Behind a servo motor sits a bare encoder that needs a watertight cover, which also carries the encoder's cable socket. Measure from the motor's axis and its flat rear face.
- Rear face: four M4 blind threads, 6.5 mm deep, on a 90 mm circle on the diagonals.
- Seal to that face: an NBR ring 82 x 74 x 1 mm, to be squeezed by 20%.
- Encoder: 42 mm across, 25 mm high with its plug. Its 3 mm lead needs a turn of slack.
- Socket, pointing up: flange 30 mm square, M3 screws on a 23 mm square, neck 17.6 mm, contacts reaching 14 mm below the flange. Its sealing ring is 22 x 18 x 1 mm, also squeezed by 20%.
- Room: 55 mm behind the rear face, inside a 130 mm square.
- Protection IP65, air of 40 °C, 20,000 a year.

A closed cup with a seat on one side suits die casting in A380 at this volume. Only the socket's seat is milled, then drilled and tapped.

The cup is 80 mm across and 35 mm long with 3 mm walls, which leaves room for the lead's loop round the encoder. Four ears take the M4 screws outside the seal. Under each ear a foot 0.8 mm high stops the squeeze of the 1 mm ring, whatever the screw torque.

The socket's seat lies 41 mm above the axis. Its contacts then end at 27 mm, 6 mm clear of the encoder. A recess 24 mm wide and 0.8 mm deep sets the squeeze of its ring. Ribs inside, over 10 mm deep, take M3 holes drilled only 8 mm, so the screws open no way for water.

CAD program (FreeCAD, mm):

```python
"""Encoder cover. z = 0 is its sealing face, 0.8 mm behind the motor's rear face; z runs to the rear along the motor's axis, and y points up."""

import math
import FreeCAD as App
import Part
from FreeCAD import Vector

CLEAR = {3: 3.4, 4: 4.5, 5: 5.5}
GASKET_GAP = 0.8
COVER_D, COVER_L, COVER_WALL, COVER_RIM_D, COVER_RIM_T = 80, 35, 3, 84, 4  # encoder cover
COVER_PCD = 90
COVER_EAR_D = 11
COVER_FOOT_D = 7.6
PAD_W, PAD_TOP, PAD_RIB_W = 32, 41, 7  # seat of the encoder socket
SIGNAL_Z = 18.5
SIGNAL_HOLE = 18
SIGNAL_PITCH = 23
SIGNAL_RING = (18, 22, 24)
SOCKET_THREAD, SOCKET_DRILL, SOCKET_BOSS = 6.5, 8, 10.5  # blind holes of the socket screws


def polar(r, angle):
    return (r * math.cos(math.radians(angle)), r * math.sin(math.radians(angle)))


def circle_of(d, count, first):
    return [polar(d / 2, first + 360 * k / count) for k in range(count)]


def corners(dx, dy, at=(0, 0)):
    return [(at[0] + i * dx / 2, at[1] + j * dy / 2) for i, j in ((1, 1), (-1, 1), (-1, -1), (1, -1))]


def slope(degrees):
    return math.tan(math.radians(degrees))


def turned(profile):
    """Stacks cones about z through (radius, z) points."""
    cones = [Part.makeCone(a[0], b[0], b[1] - a[1], Vector(0, 0, a[1])) for a, b in zip(profile, profile[1:])]
    return cones[0].multiFuse(cones[1:]).removeSplitter()


def block(x, y, z):
    return Part.makeBox(x[1] - x[0], y[1] - y[0], z[1] - z[0], Vector(x[0], y[0], z[0]))


def rod(d, start, end, d_end=None):
    """A cylinder, or with d_end a cone, from one point to another."""
    start = Vector(*start)
    way = Vector(*end) - start
    if d_end is None:
        return Part.makeCylinder(d / 2, way.Length, start, way)
    return Part.makeCone(d / 2, d_end / 2, way.Length, start, way)


def pins(places, d, z0, z1, draft=0):
    """Bosses or holes along z, d across at z0 and narrowing toward z1."""
    return [rod(d, (*p, z0), (*p, z1), d - 2 * abs(z1 - z0) * slope(draft) if draft else None) for p in places]


def posts(places, d, y0, y1):
    """Holes along y, at (x, z) places."""
    return [rod(d, (x, y0, z), (x, y1, z)) for x, z in places]


def span(middle, size):
    return (middle - size / 2, middle + size / 2)


def arc(a, b, c):
    return Part.Arc(a, b, c).toShape()


def toward(start, end, distance):
    way = end - start
    return start + way * (distance / way.Length)


def rounded_rectangle(x, y, r, z, inset=0):
    """A rounded rectangle at height z, drawn in by inset."""
    centres = [(x[1] - r, y[1] - r), (x[0] + r, y[1] - r), (x[0] + r, y[0] + r), (x[1] - r, y[0] + r)]
    arcs = []
    for k, (cx, cy) in enumerate(centres):
        points = []
        for angle in (90 * k, 90 * k + 45, 90 * k + 90):
            px, py = polar(r - inset, angle)
            points.append(Vector(cx + px, cy + py, z))
        arcs.append(points)
    edges = []
    for a, b in zip(arcs, arcs[1:] + arcs[:1]):
        edges.append(arc(*a))
        edges.append(Part.LineSegment(a[2], b[0]).toShape())
    return Part.Wire(edges)


def tapered_block(x, y, r, z0, z1, draft):
    """A rounded block along z, narrowing from z0 toward z1."""
    inset = abs(z1 - z0) * slope(draft)
    return Part.makeLoft([rounded_rectangle(x, y, r, z0), rounded_rectangle(x, y, r, z1, inset)], True, True)


COVER_HOLES = circle_of(COVER_PCD, 4, 45)
SIGNAL_HOLES = corners(SIGNAL_PITCH, SIGNAL_PITCH, (0, SIGNAL_Z))


def cover_rim(z, inset=0):
    """The rim's outline with its four ears, drawn in by inset."""
    fillet = 3
    rim_r, ear_r, ear_at = COVER_RIM_D / 2, COVER_EAR_D / 2, COVER_PCD / 2
    reach = rim_r + fillet
    turn = math.degrees(math.acos((reach**2 + ear_at**2 - (ear_r + fillet)**2) / (2 * reach * ear_at)))
    middle = Vector(0, 0, z)
    edges = []
    for angle in (45, 135, 225, 315):
        ear = Vector(*polar(ear_at, angle), z)
        before = Vector(*polar(reach, angle - turn), z)
        after = Vector(*polar(reach, angle + turn), z)
        a = toward(before, middle, fillet + inset)
        b = toward(before, ear, fillet + inset)
        c = toward(after, ear, fillet + inset)
        d = toward(after, middle, fillet + inset)
        edges.append(arc(a, toward(before, (a + b) * 0.5, fillet + inset), b))
        edges.append(arc(b, Vector(*polar(ear_at + ear_r - inset, angle), z), c))
        edges.append(arc(c, toward(after, (c + d) * 0.5, fillet + inset), d))
        following = Vector(*polar(rim_r - inset, angle + 90 - turn), z)
        edges.append(arc(d, Vector(*polar(rim_r - inset, angle + 45), z), following))
    return Part.Wire(edges)


def cover_room():
    depth, r = COVER_L - COVER_WALL, COVER_D / 2 - COVER_WALL
    room = turned([(r, 0), (r - 1, depth - 1.5), (r - 2.5, depth)])
    # ribs that take the socket's screws
    ribs = [tapered_block(span(x, PAD_RIB_W + 1), span(PAD_TOP - 1, 2 * SOCKET_BOSS - 1), 2.5, depth, 0, 1)
            for x in span(0, SIGNAL_PITCH)]
    return room.cut(ribs).removeSplitter()


def encoder_cover_casting():
    r = COVER_D / 2
    cover = turned([(r, 0), (r - 1, COVER_L - 3), (r - 4, COVER_L)])
    rim = Part.makeLoft([cover_rim(0), cover_rim(COVER_RIM_T, COVER_RIM_T * slope(3))], True, True)
    cover = cover.fuse(rim).removeSplitter()
    pad = tapered_block(span(0, PAD_W + 2), (0, PAD_TOP + 1.2), 1.5, 0, COVER_L, 1.2)
    cover = cover.fuse(pad).removeSplitter()
    cover = cover.cut(cover_room()).removeSplitter()
    cover = cover.multiFuse(pins(COVER_HOLES, COVER_FOOT_D, 0, -GASKET_GAP, 5)).removeSplitter()
    cover = cover.cut(pins(COVER_HOLES, CLEAR[4], 0, COVER_RIM_T, -3) + pins(COVER_HOLES, CLEAR[4], 0, -GASKET_GAP, -5))
    return cover.removeSplitter()


cover = encoder_cover_casting()
cover = cover.cut(block(span(0, PAD_W + 6), (PAD_TOP, PAD_TOP + 3), (0, COVER_L)))
cover = cover.cut(posts([(0, SIGNAL_Z)], SIGNAL_HOLE, PAD_TOP, PAD_TOP - SOCKET_BOSS - 1) + posts([(0, SIGNAL_Z)], SIGNAL_RING[2], PAD_TOP, PAD_TOP - GASKET_GAP))
cover = cover.cut(posts(SIGNAL_HOLES, 3, PAD_TOP, PAD_TOP - SOCKET_THREAD) + posts(SIGNAL_HOLES, 2.5, PAD_TOP, PAD_TOP - SOCKET_DRILL))

result = cover.removeSplitter()
Part.show(result)
```
